- Drives a removable pump head from a gearbox.
- Datum: front end of the shaft, z rearward.
- Head's tang: 2.9 thick, 12 wide, reaching z 6; it may sit 0.14 off centre. It passes a 16 mm panel hole.
- Two ball bearings, 10 × 26 × 8, side by side from z 10.5 to 26.5; inner rings turn with the shaft.
- Wheel: 10 mm bore, from z 26.5 to 38.5, with a keyway for a 3 × 3 × 8 parallel key; goes on from the rear.
- Gear case wall at z 42.9.
- 0.64 N m at up to 600 rpm, both directions; about 2 N m at stall. Gear force 57 N at z 33.5, about 180 N at stall.
- Splashes of water at the front end.
- 2,000 shafts a year.

Splashes reach the front end, so the shaft is stainless 303, which also turns freely. Both seats are cut in one chucking, which keeps bearings and wheel true to each other.

The nose is 13 mm across, giving the first bearing a shoulder at z 10.5. A slot 3.2 mm wide and 7 deep takes the tang with 0.15 mm to spare on each side, just more than the head's offset.

The bearing seat is 10.01 mm for a light press. Behind it the shaft drops to 9.98 so that the wheel slides on. The key seat is 1.8 mm deep; at a stall of 2 N m the key carries 2,000 / 5 = 400 N on 5 × 1.2 mm, or 67 MPa. A groove 8 mm across at z 38.7 takes a clip and leaves the wheel 0.2 mm of float. The shaft ends at 41.7, 1.2 mm short of the wall.

CAD program (FreeCAD, mm):

```python
"""Output shaft. z = 0 is the slotted nose, +z the rear."""

import FreeCAD as App
import Part
from FreeCAD import Vector

HEAD_GAP = 2
HALF_L = 29
HEAD_Y = -HEAD_GAP - HALF_L
BEARING_W = 8
SHAFT_END = 25.5
SLOT_W = 3.2
SLOT_DEEP = 7
TANG_ROOT = 2 * HALF_L - SHAFT_END - 1  # the tang also reaches the slot of a stacked head
SEAT_PRESS = 0.01
FACE_W = 10
NOSE_Y = HEAD_Y + TANG_ROOT + 1
NOSE_D = 13
NOSE_L = 10.5
JOURNAL_D = 10
WHEEL_Y = NOSE_Y + NOSE_L + 2 * BEARING_W
WHEEL_SEAT_D = JOURNAL_D - 0.02
WHEEL_HUB = 2
KEY_W = 3
KEY_L = 8
KEY_SUNK = 1.8
CLIP_D = 8
CLIP_T = 1
CLIP_Y = WHEEL_Y + WHEEL_HUB + FACE_W + 0.2
KEY_Y, OUTPUT_L = CLIP_Y - FACE_W / 2 - 0.5, CLIP_Y + 3 - NOSE_Y
CHAMFER = 0.5

clip = CLIP_Y - NOSE_Y
nose_r = NOSE_D / 2
journal_r = (JOURNAL_D + SEAT_PRESS) / 2
seat_r = WHEEL_SEAT_D / 2

# Half section as (radius, z)
profile = [
    (0, 0),
    (nose_r - CHAMFER, 0),
    (nose_r, CHAMFER),
    (nose_r, NOSE_L),
    (journal_r, NOSE_L),
    (journal_r, WHEEL_Y - NOSE_Y),
    (seat_r, WHEEL_Y - NOSE_Y),
    (seat_r, clip),
    (CLIP_D / 2, clip),
    (CLIP_D / 2, clip + CLIP_T + 0.05),
    (seat_r, clip + CLIP_T + 0.05),
    (seat_r, OUTPUT_L - CHAMFER),
    (seat_r - CHAMFER, OUTPUT_L),
    (0, OUTPUT_L),
    (0, 0),
]
section = Part.Face(Part.makePolygon([Vector(r, 0, z) for r, z in profile]))
shaft = section.revolve(Vector(0, 0, 0), Vector(0, 0, 1), 360)

# Nose slot, open at both sides
slot_l = NOSE_D + 2
slot = Part.makeBox(slot_l, SLOT_W, SLOT_DEEP, Vector(-slot_l / 2, -SLOT_W / 2, 0))

# DIN 6885 key seat
x = JOURNAL_D / 2 - KEY_SUNK
r = KEY_W / 2
z0 = KEY_Y - NOSE_Y - KEY_L / 2
z1 = z0 + KEY_L
key_wire = Part.Wire([
    Part.LineSegment(Vector(x, r, z0 + r), Vector(x, r, z1 - r)).toShape(),
    Part.Arc(Vector(x, r, z1 - r), Vector(x, 0, z1), Vector(x, -r, z1 - r)).toShape(),
    Part.LineSegment(Vector(x, -r, z1 - r), Vector(x, -r, z0 + r)).toShape(),
    Part.Arc(Vector(x, -r, z0 + r), Vector(x, 0, z0), Vector(x, r, z0 + r)).toShape(),
])
key = Part.Face(key_wire).extrude(Vector(KEY_SUNK, 0, 0))

result = shaft.cut(slot).cut(key)
Part.show(result)
```
